- Middle section of an electric cylinder's body: it holds the motor's stator and passes the leg's thrust on.
- Datum: centre of the lower end face. The section is 108 mm long between its neighbours, which are 84 mm square.
- Each neighbour enters with a spigot 75.95 mm across and 2 mm long.
- Stator: 76 mm across, 54 mm long, bonded in with its lower end at 42 mm. Its windings, 72 mm across, stand out 8 mm at both ends.
- A 60 mm brake reaches up to 28 mm inside.
- Four 6 mm tie rods run through on a 68 mm square.
- A terminal box lies on one flat. It needs a cable way at mid-width, 30 mm up; an M4 screw 22.5 mm to one side, 94 mm up; and, inside the box, an M4 earth screw 11 mm to the same side, 12 mm up.
- Loads: 8,140 N thrust and 7.2 N m.
- 480 a year.

A square tube with a round bore suits an extrusion, and at 480 a year it saves boring each one from solid. I use 6063-T6, cut to length, then faced and bored from both ends.

The upper bore is 76 mm down to a floor at 42 mm, which sets the stator's position. Below it the 74 mm bore clears the brake. A 3 mm deep seat at the foot, again 76 mm, takes the lower spigot. The upper spigot shares the stator's bore, so the stator and the neighbour above are centred in one cut.

The walls are 4 mm at the flats. The section is about 2,250 mm², so full thrust makes under 4 MPa. The thick corners hold 7 mm holes for the tie rods.

The box face has a 10 mm cable way, a blind M4 thread and an M4 earth thread. The black anodising is masked at the earth screw, since it insulates.

CAD program (build123d, mm):

```python
"""Motor housing."""

from build123d import *

PITCH = {3: 0.5, 4: 0.7, 5: 0.8, 6: 1, 8: 1.25, 12: 1.75, 16: 2}
CORE = {3: 2.5, 4: 3.3, 5: 4.2, 6: 5, 8: 6.8, 12: 10.2, 16: 14}
LEAD_IN = 0.5
FLANGE_T = 10
SQUARE = 84
SQUARE_CORNERS = 108
TIE = 34
TIE_HOLE = 7
FOOT_Z = 36
REAR_L = 42
MOTOR_L = 108
REAR_Z0 = FOOT_Z + FLANGE_T
MOTOR_Z = REAR_Z0 + REAR_L
REGISTER = 2
MOTOR_BORE = 74
STATOR_D = 76
STATOR_Z = 130
BOX_SCREWS = ((22.5, 80), (-22.5, 182))  # across and along the leg
MOTOR_WAY = (10, 118)
MOTOR_EARTH = (-11, 100)
SIDES = (-1, 1)


def section(points):
    """Half section of a turned piece, from (diameter, z) corners."""
    with BuildSketch(Plane.XZ) as sketch:
        Polygon(*[(d / 2, z) for d, z in points], align=None)
    return sketch.sketch


def turned(outside, inside=None):
    """Half section between an outer and an inner contour, both listed from the bottom up."""
    return section(outside + (inside or [(0, outside[0][1]), (0, outside[-1][1])])[::-1])


def seat(d, floor, mouth):
    """Contour of a bore from its floor to its chamfered mouth."""
    way = LEAD_IN if mouth > floor else -LEAD_IN
    points = [(d, floor), (d, mouth - way), (d + 2 * LEAD_IN, mouth)]
    return points if mouth > floor else points[::-1]


def tapped(d, length):
    """A blind thread with its tap drill hole, down from z = 0."""
    deep = length + 2 * PITCH[d]
    with BuildPart() as hole:
        revolve(section([(0, 0), (d, 0), (d, -length), (CORE[d], -length), (CORE[d], -deep), (0, -deep - 0.3 * CORE[d])]), Axis.Z)
    return hole.part


def motor_square():
    """The outline of the motor's housings: a square with its corners cut off."""
    with BuildSketch() as sketch:
        Rectangle(SQUARE, SQUARE)
        Rectangle(SQUARE_CORNERS, SQUARE_CORNERS, rotation=45, mode=Mode.INTERSECT)
    return sketch.sketch


TIES = [(i * TIE, j * TIE) for i in SIDES for j in SIDES]


def housing(length, outside, inside):
    """A length of the square profile with its tie rod holes, turned to a contour."""
    with BuildPart() as body:
        with BuildSketch(Plane.XY.offset(outside[0][1])):
            add(motor_square())
            with Locations(*TIES):
                Circle(TIE_HOLE / 2, mode=Mode.SUBTRACT)
        extrude(amount=length)
        revolve(turned(outside, inside), Axis.Z, mode=Mode.INTERSECT)
    return body.part


def on_box_face(across, z):
    """A place on the +x face, its z axis pointing out."""
    return Plane((SQUARE / 2, across, z), z_dir=(1, 0, 0)).location


OVER = SQUARE * 1.5  # a diameter clear of the profile's corners
BOX_THREAD = 7.5
STATOR_FLOOR = STATOR_Z - MOTOR_Z
MOTOR_IN = [*seat(STATOR_D, REGISTER + 1, 0), (MOTOR_BORE, REGISTER + 1), (MOTOR_BORE, STATOR_FLOOR), *seat(STATOR_D, STATOR_FLOOR, MOTOR_L)]

with BuildPart() as body:
    add(housing(MOTOR_L, [(OVER, 0), (OVER, MOTOR_L)], MOTOR_IN))
    with Locations(on_box_face(0, MOTOR_WAY[1] - MOTOR_Z)):
        Hole(MOTOR_WAY[0] / 2, 8)
    with Locations(on_box_face(MOTOR_EARTH[0], MOTOR_EARTH[1] - MOTOR_Z)):
        Hole(4 / 2, 10)
    with Locations(on_box_face(BOX_SCREWS[1][0], BOX_SCREWS[1][1] - MOTOR_Z)):
        add(tapped(4, BOX_THREAD), mode=Mode.SUBTRACT)

result = body.part
```
